In a tractor's brake-charging valve, a coil spring holds a 12 mm spool against 30 bar of oil. This part carries the spring's outer end inside a screwed cap and limits the spool's travel. All distances run along the common axis from the cap's flat floor.

- Cap bore: 22 mm.
- Spring: 20 mm outside, 3.2 mm wire, 25 N/mm, 56 mm free. Its far end rests on the spool's head at 48.5 mm, and it must be 45.5 mm long when fitted.
- An adjusting shim, 14 x 20 x 1 mm, lies under the spring's near end.
- The spool's flat end, 9.5 mm across, stands at 43.5 mm at rest. It moves towards the cap and must stop after 4.5 mm.
- The spring must stay central.
- Worst load: 50 bar on the spool, 5 MPa x 113 mm² = 565 N.
- Mineral oil, -20 to 100 °C.
- 3,000 a year.

One turned piece does both jobs: a flange for the spring and a stem for the stop.

- **Flange.** The spring's far end at 48.5 mm, less 45.5 mm of spring and 1 mm of shim, leaves 2 mm for the flange. At 21 mm diameter it supports the whole 20 mm shim and has 0.5 mm of room all round in the cap.
- **Stem length.** The spool's end rests at 43.5 mm and may travel 4.5 mm, so the stem ends 39 mm from the cap's floor.
- **Stem diameter.** The spring is 13.6 mm inside. A 12.5 mm stem leaves 0.55 mm a side, which keeps the coils central without gripping them. A 1 mm chamfer leads it into shim and spring.

At the stop the spring carries 25 N/mm x 15 mm = 375 N, so the stem takes at most 190 N. Over the 9.5 mm contact that is 190 / 71 = 2.7 MPa. Unhardened free-cutting steel is enough, turned from bar.

The model, in build123d:

```python
"""Spring seat."""

from build123d import *

SPOT = 0.5
CAP_FLOOR = 30
REDUCER_FLOOR = 23
REDUCER_STROKE = 4.5
HEAD = 4
HEAD_PILOT = 5
SEAT_D, SEAT_FLANGE, SEAT_STEM = 21, 2, 12.5
SEAT_LENGTH = REDUCER_FLOOR - SPOT + CAP_FLOOR - HEAD - HEAD_PILOT - REDUCER_STROKE


def section(*points):
    """Half the section of a round piece, from (diameter, z) points."""
    with BuildSketch(Plane.XZ) as half:
        with BuildLine():
            Polyline([(d / 2, z) for d, z in points], close=True)
        make_face()
    return half.sketch


with BuildPart() as p:  # it lies on the cap's floor; its stem guides the spring and stops the spool
    revolve(section((0, 0), (SEAT_D - 2, 0), (SEAT_D, 1), (SEAT_D, SEAT_FLANGE), (SEAT_STEM, SEAT_FLANGE),
                    (SEAT_STEM, SEAT_LENGTH - 1), (SEAT_STEM - 2, SEAT_LENGTH), (0, SEAT_LENGTH)), Axis.Z)

result = p.part
```
